Design the ground runner that joins the front and rear leg on one side of a heavy drone. All positions are measured from its middle.

- A tee with a 22.2 mm bore joins it to each leg and covers it from 165 to 217 mm. The leg's axis meets it at 203 mm. One M4 bolt crosses each tee at 177 mm, sideways.
- Outside each tee sits a soft foot with a 22.2 mm bore, from 218 to 274 mm. It is glued on and presses on the ground at about 238 mm.
- Bought rubber plugs for a 19 mm bore close the ends.
- In a hard landing each foot pushes up with 2.6 kN.
- Wet ground, grit and salt.
- 100 a year.

Tees, feet and plugs all suit a standard 22 by 1.5 mm tube, so I take one in 6061-T6, saw it to 548 mm and drill it in a jig. It ends flush with the feet. Black anodising protects it on wet ground.

The worst place is beside the leg. The foot presses 238 − 203 = 35 mm outside the leg's axis, so 2.6 kN gives 91 N·m. Leg and tube share it, but the tees have play, so I let the tube take it all. On a section modulus of 464 mm³ that is 196 MPa, about four fifths of the 240 MPa yield. At the outer edge of the tee the lever is only 238 − 217 = 21 mm, which gives 118 MPa.

The two 4.5 mm cross holes lie inside the tees and run sideways, near the tube's neutral axis, where an upward push bends it least. There are no other holes, since the feet are glued and the plugs pressed in.

CAD program (OpenSCAD, mm):

```openscad
// Skid.

$fn = 96;

CROSS_HOLE = 4.5;
SKID_HALF = 274;
LEG_Y = 203;
LEG_D = 22;
GEAR_WALL = 1.5;
TEE_BOLT_Y = 26;
SKID_BOLTS = [for (s = [-1, 1]) s * (LEG_Y - TEE_BOLT_Y)];
eps = 0.01;

module drilled_tube(d, wall, low, high, bolts = []) {
    difference() {
        translate([0, 0, low])
            cylinder(d = d, h = high - low);
        translate([0, 0, low - eps])
            cylinder(d = d - 2 * wall, h = high - low + 2 * eps);
        for (z = bolts)
            translate([0, -d, z])
                rotate([-90, 0, 0])
                    cylinder(d = CROSS_HOLE, h = 2 * d);
    }
}

drilled_tube(LEG_D, GEAR_WALL, -SKID_HALF, SKID_HALF, SKID_BOLTS);
```
